- First link of a tendon-driven finger; 25 a year. Low weight matters.
- Datum: lower hinge pin, z toward the tip, x along the pins, palm toward -y. The upper pin is at z = 46. Both pins are 2 mm.
- Below: a tongue 5.4 mm wide, reaching 8.5 mm up from the pin and toward the palm, its back corner square, with a boss out to x = 6.4 and a nose out to x = -5.95. This link turns on it in two bushes, 3.18 mm outside with 4.2 x 0.4 flanges. It stops at 0 and 90 degrees. Round the boss lies a spring of 12.4 mm mean coil and 0.75 mm wire; its leg points up at x = 6 and ends at z = 9.8. A sensor board, 7 x 7.3 x 0.8, is bonded inside this link's cheek at x = -6.6, its edge at z = 6.8.
- Above: the next link's fork, inner faces ±5.7, ends sweeping 7.1 mm, with a flat heel behind, 7.35 mm below the pin when straight, central slot 6 mm wide with its floor 8.02 mm from the pin. Its bushes, 3.18 mm outside, stand 0.6 mm in from the inner faces. This link holds that pin, a pulley of 4 mm radius and 1.7 mm width, a spring of 10.8 mm mean coil and 0.6 mm wire, hooked in at y = 5.4, 5.9 mm below the pin, and a 6 x 3 x 1 ring magnet.
- A contact film of 16 mm bore wraps the middle.
- A 0.5 mm tendon passes inside, from y = -7 at the lower pin to y = -3.5 at the upper. A 1 mm lead is laid in from behind at x = -3.6.
- Loads: tendon 120 N; 20 N backward at z = 98.

The film's bore sets the outside at 16 mm. From 7075-T6 bar I turn that cylinder, then mill a fork at one end and a tongue at the other.

The fork's cheeks stand 13.2 mm apart, 0.2 mm clear of the boss. Between them a 6 mm slot, its floor 8.52 mm from the pin, takes the tongue and serves as the stop both ways. Each cheek has a 3.2 mm bore with a sunk seat for the bush's flange, and a 1.6 mm hole takes the spring's leg.

At the other end a 5.4 mm tongue is split by 1.8 mm for the pulley, with a boss for the spring and a nose for the magnet.

The backward push bends the body by 20 x 89.5 = 1,790 N mm, about 7 MPa. So two bores of 6 and 4.4 mm, 28 mm deep, can lighten it by 3.4 g. The larger also passes the tendon. A 1.2 mm groove, open to the back, takes the lead.

The part in FreeCAD (millimetres):

```python
"""Proximal phalanx."""

import FreeCAD as App
import Part
from FreeCAD import Vector
import math


class Hinge:
    def __init__(self, lower_d, upper_d, shoulder, cheek, floor, tendon_r, wire, coil_d, arbor_d, magnet_sunk):
        self.lower_d = lower_d
        self.upper_d = upper_d
        self.shoulder = shoulder
        self.cheek = cheek
        self.floor = floor
        self.tendon_r = tendon_r
        self.wire = wire
        self.coil_d = coil_d
        self.arbor_d = arbor_d
        self.magnet_sunk = magnet_sunk


PLUS_X = Vector(1, 0, 0)
MINUS_X = Vector(-1, 0, 0)
PLUS_Z = Vector(0, 0, 1)
MINUS_Z = Vector(0, 0, -1)
EDGE = 0.3  # lead-in chamfer
BOND = 0.02
BASE_D = 17
PROXIMAL_D = 16
MIDDLE_D = 14
PROXIMAL_L = 46
BASE_HINGE = Hinge(BASE_D, PROXIMAL_D, 9.5, 6.6, 6.8, 7, 0.75, 12.4, 10.4, 0)
MIDDLE_HINGE = Hinge(PROXIMAL_D, MIDDLE_D, 7.5, 5.7, 5.9, 3.5, 0.6, 10.8, 9.1, 0.25)
TONGUE_W, TONGUE_DROP, TONGUE_SLOT_W = 5.4, 0.55, 6
HEEL_Y, HEEL_LIFT, HEEL_GAP, STOP_GAP = 2.5, 0.4, 0.15, 0.02
AXLE_D = 2
BUSH_D, BUSH_FLANGE_D, BUSH_SEAT, BUSH_NOSE, FINE_EDGE = 3.2, 4.2, 1, 0.6, 0.15  # its length in the cheek and beyond it
RING_BORE, RING_T, RING_RECESS_D = 3, 1, 6.2
NOSE_D, END_PLAY = RING_BORE - BOND, 0.1
PULLEY_SLOT_W = 1.8
PULLEY_ROOM = 0.75
COIL_ROOM = 1.2
SPRING_BED = 1.6
BOSS_GAP, BUSH_RECESS_D = 0.2, 3.5  # the spring's boss ends this near the cheek, so that no coil can slip off it, and is recessed for the bush
HOOK_DROP, HOOK_L, HOOK_HOLE, LEG_L, LEG_HOLE = 5.9, 3, 1.3, 3, 1.6  # the hook lies this far below the axle
BACK_NOTCH = (2.5, 2.5, 3.2)  # in the link's back, at the end of the tongue's slot: width, length, depth
LEAD_GROOVE_W, LEAD_GROOVE_Y = 1.2, 3.2
LEAD_X = -(TONGUE_SLOT_W + LEAD_GROOVE_W) / 2


def block(x, y, z):
    return Part.makeBox(abs(x[1] - x[0]), abs(y[1] - y[0]), abs(z[1] - z[0]), Vector(min(x), min(y), min(z)))


def boss(at, along, d, length):
    return Part.makeCylinder(d / 2, length, Vector(*at), along)


def slot(a, b, side):
    """A slot's face between the end centres a and b; side is half its width, as a vector."""
    end = (b - a).normalize() * side.Length
    return Part.Face(Part.Wire([
        Part.LineSegment(a + side, b + side).toShape(),
        Part.Arc(b + side, b + end, b - side).toShape(),
        Part.LineSegment(b - side, a - side).toShape(),
        Part.Arc(a - side, a - end, a + side).toShape()]))


def slot_floor(hinge):
    """The floor of the tongue's slot; it lands on the lower link at full flexion."""
    return hinge.lower_d / 2 + STOP_GAP


def tongue_end(hinge, z):
    """What is cut away round the tongue's end, seen along the hinge. Its square back corner meets the slot's floor: the stop of the straight digit."""
    d, r, centre = hinge.lower_d, hinge.lower_d / 2, z - TONGUE_DROP
    rim = r + 0.05
    diagonal = rim * math.sqrt(0.5)
    arc = Part.Arc(Vector(-d, -rim, centre), Vector(-d, -diagonal, centre + diagonal), Vector(-d, 0, centre + rim))
    corners = [
        (0, centre + rim), (r / 2, z + r), (rim, z + r), (rim, centre), (2 * r, centre),
        (2 * r, centre + 2 * r), (-2 * r, centre + 2 * r), (-2 * r, centre), (-rim, centre)]
    rest = Part.makePolygon([Vector(-d, y, h) for y, h in corners])
    return Part.Face(Part.Wire([arc.toShape()] + rest.Edges)).extrude(Vector(2 * d, 0, 0))


def tongue_reach(hinge):
    """Its nose and the recess in its boss end here, between the bushes."""
    return hinge.cheek - BUSH_NOSE - END_PLAY / 2


def boss_end(hinge):
    return hinge.cheek - BOSS_GAP


def bush_recess(hinge, z):
    return boss((boss_end(hinge), 0, z), MINUS_X, BUSH_RECESS_D, boss_end(hinge) - tongue_reach(hinge))


def axle_bore(hinge, z):
    reach, d = tongue_reach(hinge), AXLE_D + BOND
    sink = Part.makeCone(d / 2 + FINE_EDGE, d / 2, FINE_EDGE, Vector(-reach, 0, z), PLUS_X)
    return boss((-reach, 0, z), PLUS_X, d, 2 * reach).fuse(sink)


def pulley_floor(hinge, z):
    """The floor of the pulley's slot."""
    return z - hinge.tendon_r - PULLEY_ROOM


def spring_bed(hinge, z):
    """The recess that the boss stands in, with a channel for the spring's lower leg."""
    y = hinge.coil_d / 2
    channel = slot(Vector(SPRING_BED, y, z - HOOK_DROP), Vector(SPRING_BED, y, z), Vector(0, LEG_HOLE / 2, 0))
    bed = boss((SPRING_BED, 0, z), PLUS_X, hinge.coil_d + hinge.wire + COIL_ROOM, TONGUE_W)
    return bed.fuse(channel.extrude(Vector(TONGUE_W, 0, 0)))


def hook_hole(hinge, z):
    return boss((SPRING_BED, hinge.coil_d / 2, z - HOOK_DROP + FINE_EDGE / 2), MINUS_X, HOOK_HOLE, HOOK_L + EDGE)


def cut_tongue(link, hinge, z):
    """The lower half of a hinge: a split tongue, with a boss for the spring on one flank and a nose on the other."""
    d, reach = hinge.lower_d, tongue_reach(hinge)
    link = link.cut(tongue_end(hinge, z))
    for side in (-1, 1):
        link = link.cut(block((side * TONGUE_W / 2, side * d), (-d, d), (z - hinge.shoulder, z + d)))
    link = link.cut(spring_bed(hinge, z))
    rim = boss_end(hinge) - EDGE
    arbor = boss((SPRING_BED, 0, z), PLUS_X, hinge.arbor_d, rim - SPRING_BED)
    arbor = arbor.fuse(Part.makeCone(hinge.arbor_d / 2, hinge.arbor_d / 2 - EDGE, EDGE, Vector(rim, 0, z), PLUS_X))
    link = link.fuse(arbor).removeSplitter()
    # Round the nose: on the flank, or sunk into it where the cheek stands close.
    link = link.cut(boss((hinge.magnet_sunk - TONGUE_W / 2, 0, z), MINUS_X, RING_RECESS_D, RING_T))
    link = link.fuse(boss((0, 0, z), MINUS_X, NOSE_D, reach)).removeSplitter()
    link = link.cut(block((-PULLEY_SLOT_W / 2, PULLEY_SLOT_W / 2), (-d, d), (pulley_floor(hinge, z), z + d)))
    for bore in (bush_recess(hinge, z), axle_bore(hinge, z), hook_hole(hinge, z)):
        link = link.cut(bore)
    return link


def cheek_end(hinge):
    """What is cut away under the cheeks: round on the palm side, a flat heel at the back."""
    r, heel, far = hinge.shoulder - HEEL_LIFT, HEEL_GAP - hinge.shoulder, hinge.upper_d
    diagonal = r * math.sqrt(0.5)
    arc = Part.Arc(Vector(-far, -r, 0), Vector(-far, -diagonal, -diagonal), Vector(-far, 0, -r))
    corners = [(0, -r), (HEEL_Y, heel), (far, heel), (far, -far), (-far, -far), (-far, 0), (-r, 0)]
    rest = Part.makePolygon([Vector(-far, y, z) for y, z in corners])
    return Part.Face(Part.Wire([arc.toShape()] + rest.Edges)).extrude(Vector(2 * far, 0, 0))


def fork_bore(hinge):
    return boss((hinge.cheek + BUSH_SEAT, 0, 0), MINUS_X, BUSH_D, 2 * (hinge.cheek + BUSH_SEAT))


def flange_seat(hinge, side):
    mouth = hinge.upper_d / 2 + END_PLAY
    return boss((side * mouth, 0, 0), Vector(-side, 0, 0), BUSH_FLANGE_D + EDGE, mouth - hinge.cheek - BUSH_SEAT)


def leg_hole(hinge):
    """Takes the spring's upper leg, which bears on its back wall."""
    return boss((hinge.cheek - LEG_HOLE / 2 - 0.05, -0.2, hinge.floor), PLUS_Z, LEG_HOLE, LEG_L + EDGE)


def lead_groove(top):
    """Open to the back, so that a lead is laid in with its plug on; it is bedded there in silicone."""
    return block((LEAD_X - LEAD_GROOVE_W / 2, LEAD_X + LEAD_GROOVE_W / 2), (LEAD_GROOVE_Y, BASE_D), (0, top))


def cut_fork(link, hinge, top):
    """The upper half of a hinge: two cheeks with seats for the bushes, and the groove for the sensor lead."""
    d = hinge.upper_d
    link = link.cut(cheek_end(hinge))
    link = link.cut(block((-hinge.cheek, hinge.cheek), (-d, d), (-d, hinge.floor)))
    link = link.cut(block((-TONGUE_SLOT_W / 2, TONGUE_SLOT_W / 2), (-d, d), (0, slot_floor(hinge))))
    link = link.cut(lead_groove(top))
    for bore in (fork_bore(hinge), flange_seat(hinge, -1), flange_seat(hinge, 1), leg_hole(hinge)):
        link = link.cut(bore)
    return link


PROXIMAL_BORES = [
    boss((0, -3.8, slot_floor(BASE_HINGE)), PLUS_Z, 6, 28),  # lightens the link and passes the tendon
    boss((0, 3.2, slot_floor(BASE_HINGE)), PLUS_Z, 4.4, 28),
    boss((0, -4, pulley_floor(MIDDLE_HINGE, PROXIMAL_L)), MINUS_Z, 1.6, 6)]


def back_notch(hinge):
    width, length, depth = BACK_NOTCH
    y, z, reach = hinge.upper_d / 2, slot_floor(hinge), length - width / 2
    notch = slot(Vector(0, y, z - reach), Vector(0, y, z + reach), Vector(width / 2, 0, 0))
    return notch.extrude(Vector(0, -depth, 0))


lower = BASE_HINGE
upper = MIDDLE_HINGE
length = PROXIMAL_L

link = boss((0, 0, -lower.shoulder), PLUS_Z, lower.upper_d, lower.shoulder + length + upper.lower_d / 2)
link = cut_fork(link, lower, length - upper.shoulder)
link = cut_tongue(link, upper, length)
link = link.cut(back_notch(lower))
for bore in PROXIMAL_BORES:
    link = link.cut(bore)

result = link.removeSplitter()
Part.show(result)
```
